Two of these turn a toothed belt at the ends of a linear axis; the customer's motor drives one of them from either side. Positions count from the pulley's middle, along its shaft.

- Belt: round HTD teeth, 5 mm pitch, 40 wide. Its two runs lie 52.5 apart, pitch line to pitch line.
- Loose guide rings on both sides, bore 45.05, stand against the toothed part at ±21.
- Bearings: bore 45, 10 wide, inner faces at ±38.5.
- Motor coupling: an expanding hub for a 23 H7 bore, up to 30 deep, gripping by friction. The shaft ends at ±56.
- Torque 34.1 Nm, radial load 3,900 N, up to 1,818 rpm.
- Dusty, dry halls; 4,000 a year.

Runs 52.5 mm apart at 5 mm pitch mean 33 teeth. Shaft and teeth are one piece, turned from 303 stainless, which cuts freely and needs no plating on the teeth.

The journals are ground to 45.01 for a light press in the bearings. The groove roots lie 47.1 across, so the cutter runs out 1 mm above the journals. The next bearing bore, 50, would be cut into by the grooves. Around the 23 mm hub bore 11 mm of wall remains for the expanding hub to press against. Strength decides nothing here: bending is below 10 MPa.

The hub bore is 30 deep at both ends, so the motor can sit on either side; a 16 mm hole joins the two. The grooves are 2.16 deep with a 1.55 root radius and rounded tips. At 42 mm the toothed part gives the belt 1 mm a side.

CAD program (CadQuery, mm):

```python
"""Pulley."""

import math
import cadquery as cq
from cadquery import Vector

LEAD = 0.5  # lead-in chamfer of holes, bores and spigots
BELT_PITCH = 5
BELT_LAND = 0.57
TEETH = 33
SHAFT_D, SHAFT_L, SHAFT_FIT = 45, 112, 0.01  # journals ground to k5
HUB_BORE_D = 23  # H7, for the coupling's expanding hub
HUB_BORE_L, SHAFT_BORE_D = 30, 16
TOOTHED_W = 42
GROOVE_DEPTH, GROOVE_R, GROOVE_FLANK, GROOVE_TIP_R = 2.16, 1.55, 6, 0.45  # HTD 5M: round root, flanks at 6 degrees, round tips
PITCH_R = TEETH * BELT_PITCH / (2 * math.pi)
TIP_R = PITCH_R - BELT_LAND


def turned(outline):
    """A body of revolution about z from (radius, z) corners."""
    return cq.Workplane("XZ").polyline(outline).close().revolve(360, (0, 0), (0, 1))


def groove_centres():
    """Of the groove that lies along +x: the centre of its root arc, and that of the tip arc on its +y side."""
    root, flank = Vector(TIP_R - GROOVE_DEPTH + GROOVE_R, 0), math.radians(GROOVE_FLANK)
    along, start = Vector(math.cos(flank), math.sin(flank)), root + Vector(-math.sin(flank), math.cos(flank)) * (GROOVE_R + GROOVE_TIP_R)
    reach = math.sqrt(start.dot(along) ** 2 + (TIP_R - GROOVE_TIP_R) ** 2 - start.Length**2) - start.dot(along)
    return root, start + along * reach


def groove_cutter():
    root, tip = groove_centres()
    flank = math.radians(GROOVE_FLANK)
    across = Vector(-math.sin(flank), math.cos(flank))
    foot, shoulder, land = root + across * GROOVE_R, tip - across * GROOVE_TIP_R, tip.normalized() * TIP_R
    tip_mid = tip + (tip.normalized() - across).normalized() * GROOVE_TIP_R
    return (
        cq.Workplane("XY")
        .moveTo(TIP_R + 1, -land.y)
        .lineTo(land.x, -land.y)
        .threePointArc((tip_mid.x, -tip_mid.y), (shoulder.x, -shoulder.y))
        .lineTo(foot.x, -foot.y)
        .threePointArc((TIP_R - GROOVE_DEPTH, 0), (foot.x, foot.y))
        .lineTo(shoulder.x, shoulder.y)
        .threePointArc((tip_mid.x, tip_mid.y), (land.x, land.y))
        .lineTo(TIP_R + 1, land.y)
        .close()
        .extrude(TOOTHED_W / 2, both=True)
    )


end, journal, hub = SHAFT_L / 2, (SHAFT_D + SHAFT_FIT) / 2, HUB_BORE_D / 2
half = [(TIP_R, TOOTHED_W / 2), (journal, TOOTHED_W / 2), (journal, end - LEAD), (journal - LEAD, end),
        (hub + LEAD, end), (hub, end - LEAD), (hub, end - HUB_BORE_L), (SHAFT_BORE_D / 2, end - HUB_BORE_L)]
groove = groove_cutter().val()
grooves = (
    cq.Workplane("XY")
    .polarArray(0, 0.5 * 360 / TEETH, 360, TEETH)
    .eachpoint(lambda loc: groove.moved(loc))
)
pulley = turned(half + [(r, -z) for r, z in reversed(half)]).cut(grooves)

result = pulley
```
